This piece holds two heavy-duty connectors on the back of a robot's base and closes the box behind them. Work from its centre, x up and y across.

The box offers an opening of 104 (x) × 96 mm, with M4 nuts at x ±58, y ±54, and a flat face of 146 × 132 mm around it. A 1 mm gasket lies between.

The connectors are size 10B. Each has a flange of 43 (x) × 93 mm, a body of 34 × 57 mm that passes through, and four M4 screws, 10 mm long, on a 32 × 83 mm pattern. Their flanges are 4 mm thick and sit on 0.8 mm of gasket. There must be room for fingers between them.

Plugs are pushed home and levered by hand, and cables get tugged. Splashes and dust must stay out (IP54). Nobody can reach behind once the box is closed. 400 a year.

Since nobody can reach behind it, the plate itself has to hold the connector screws. That settles the thickness: 4 mm of S235 gives an M4 thread more than five turns, and the 10 mm screws pass right through it. The same thickness resists the push and tug of the plugs.

The blank is laser-cut, tapped, tumbled and powder-coated, with its eight M4 threads plugged to keep the powder out. It measures 134 × 124 mm with 7 mm corners, so it stays on the flat of the box and covers the opening by 14 mm or more all round for the gasket.

The two cutouts are 36 × 60 mm, 1 mm or more clear of each body. They stand at x ±30, which leaves 17 mm between the flanges for fingers. The outer flange edges then reach x 51.5, so the heads of the plate's own screws at x 58 stay free. Those four holes are 4.5 mm plain clearance.

CAD program (CadQuery, mm):

```python
"""Connector plate. Z points out of the box; its zero is the box's foot on the base, 96.8 under the plate."""

import cadquery as cq

GASKET_ROOM = 0.8
CLEARANCE = {3: 3.4, 4: 4.5, 5: 5.5, 6: 6.6, 8: 9, 10: 11, 12: 13.5, 16: 18}


def four(x, y):
    return [(x, y), (-x, y), (-x, -y), (x, -y)]


BOX_DEEP = 96
PLATE_SIZE = (134, 124, 4)
CONNECTOR_CUTOUT = (36, 60)
CONNECTOR_SPACING = 30
PLATE_CORNER = 7
PLATE_UNDER = BOX_DEEP + GASKET_ROOM
SCREW_SIZE = 4
CONNECTOR_PLATE_SCREWS = four(58, 54)
CONNECTORS_AT = [(-CONNECTOR_SPACING, 0), (CONNECTOR_SPACING, 0)]
CONNECTOR_SCREWS = [(cx + x, cy + y) for cx, cy in CONNECTORS_AT for x, y in four(16, 41.5)]  # size 10B housing, holes 83 x 32

cutouts = (
    cq.Workplane("XY", origin=(0, 0, PLATE_UNDER))
    .pushPoints(CONNECTORS_AT)
    .rect(*CONNECTOR_CUTOUT)
    .extrude(PLATE_SIZE[2])
    .edges("|Z")
    .fillet(2)
)

plate = (
    cq.Workplane("XY", origin=(0, 0, PLATE_UNDER))
    .rect(*PLATE_SIZE[:2])
    .extrude(PLATE_SIZE[2])
    .edges("|Z")
    .fillet(PLATE_CORNER)
    .cut(cutouts)
    .faces(">Z")
    .workplane(origin=(0, 0, 0))
    .pushPoints(CONNECTOR_PLATE_SCREWS)
    .hole(CLEARANCE[SCREW_SIZE])
    .faces(">Z")
    .workplane(origin=(0, 0, 0))
    .pushPoints(CONNECTOR_SCREWS)
    .hole(SCREW_SIZE)
)

result = plate
```
